In an oil-filled robot wrist, this spur gear sits on a 20.01 mm shaft end with a 6 mm key and passes up to 59 N m, in both directions, to an idler of module 2.5 and 20°. Taking the outer face of the shaft's bearing as zero, its inner ring is 27 mm across, screw heads 6 mm high lie between radii 48 and 58 mm, the idler's teeth run from 8 to 24 mm, and a 25 mm end washer seats at 24 mm. One design must serve an idler of 64 teeth at 130 mm centres and one of 40 teeth at 100 mm; 1,200 are needed a year.

Both centre distances give the same answer: 2 × 130 / 2.5 − 64 and 2 × 100 / 2.5 − 40 are each 40 teeth. The pitch circle is 100 mm, so 59 N m puts 1.2 kN on a tooth. Over 16 mm of width that is about 75 MPa at the root. The flanks need hardness more than the roots need strength, hence hobbed 16MnCr5, case-hardened, with the bore ground last.

The tips reach 52.5 mm and would run into the screw heads, so an 8 mm hub lifts the teeth 2 mm clear of them. Its first 2 mm are only 27 mm across and touch the inner ring alone; then it widens to 40 mm. A closed keyway's corners would leave a wall of only 0.35 mm in that 27 mm collar, which would harden right through and could crack off into the oil. So the keyway is open to the outside there, 6 mm wide over the collar's 2 mm, and is cut open before the gear is hardened.

Drive reverses all the time, and a loose key would knock. The bore is 0.015 mm smaller than the shaft. At 170 °C it grows by about 0.035 mm and slips on by hand. Cold, I estimate it holds 100 N m, and the key is only a safeguard.

CAD program (FreeCAD, mm):

```python
"""Cheek gear. Z runs outward along the shaft; the outer face of the shaft's bearing lies at z = 130."""

import math

import FreeCAD as App
import Part
from FreeCAD import Vector

PLAY = 0.04  # of the keyway on its key
SEAT = 0.01
SHRINK = 0.015


def polar(r, angle, z=0):
    return Vector(r * math.cos(math.radians(angle)), r * math.sin(math.radians(angle)), z)


def rod(d, z0, z1):
    return Part.makeCylinder(d / 2, z1 - z0, Vector(0, 0, z0))


def led_in(d, z0, z1, wider=1, long=0.5):
    """A bore with a lead-in at each end."""
    r, mouth = d / 2, (d + wider) / 2
    return Part.makeCone(mouth, r, long, Vector(0, 0, z0)).multiFuse([
        rod(d, z0 + long, z1 - long),
        Part.makeCone(r, mouth, long, Vector(0, 0, z1 - long)),
    ])


KEYS = {6: 2.8}  # DIN 6885, by width: depth in hub


def keyway(d, w, z0, z1, open_to):
    """In a hub; it is wider than the key by the play of a D10 slot. From z0 to open_to it is open to the outside, through a thin collar."""
    width = w + PLAY
    corner = Vector(0, -width / 2, z0)
    return [
        Part.makeBox(d / 2 + KEYS[w], width, z1 - z0, corner),
        Part.makeBox(d, width, open_to - z0, corner),
    ]


def teeth(module, count, z0, z1, backlash=0.06):
    """Involute spur teeth of 20 degrees from z0 to z1, with a tooth on +X."""
    pitch_r = module * count / 2
    base, root, tip = pitch_r * math.cos(math.radians(20)), pitch_r - 1.25 * module, pitch_r + module

    def involute(r):
        a = math.acos(min(base / r, 1))
        return math.degrees(math.tan(a) - a)

    def half(r):
        return math.degrees((math.pi * module / 2 - backlash) / 2 / pitch_r) + involute(pitch_r) - involute(r)

    middle = (root + tip) / 2
    step = 360 / count
    edges = []
    for k in range(count):
        mid = k * step
        rising = [polar(r, mid - half(r), z0) for r in (root, middle, tip)]
        falling = [polar(r, mid + half(r), z0) for r in (tip, middle, root)]
        following = polar(root, mid + step - half(root), z0)
        edges += [
            Part.Arc(*rising).toShape(),
            Part.LineSegment(rising[-1], falling[0]).toShape(),
            Part.Arc(*falling).toShape(),
            Part.LineSegment(falling[-1], following).toShape(),
        ]
    return Part.Face(Part.Wire(edges)).extrude(Vector(0, 0, z1 - z0))


STUB_D = 20
GEAR_HUB = 130
GEAR_FROM = 138
GEAR_TO = 154


def make_cheek_gear():
    gear = teeth(2.5, 40, GEAR_FROM, GEAR_TO)
    collar = rod(27, GEAR_HUB, GEAR_HUB + 2)
    hub = rod(40, GEAR_HUB + 2, GEAR_FROM)
    piece = gear.multiFuse([hub, collar]).removeSplitter()
    piece = piece.cut(led_in(STUB_D + SEAT - SHRINK, GEAR_HUB, GEAR_TO))
    for slot in keyway(STUB_D, 6, GEAR_HUB, GEAR_TO, GEAR_HUB + 2):
        piece = piece.cut(slot)
    return piece.removeSplitter()


result = make_cheek_gear()
Part.show(result)
```
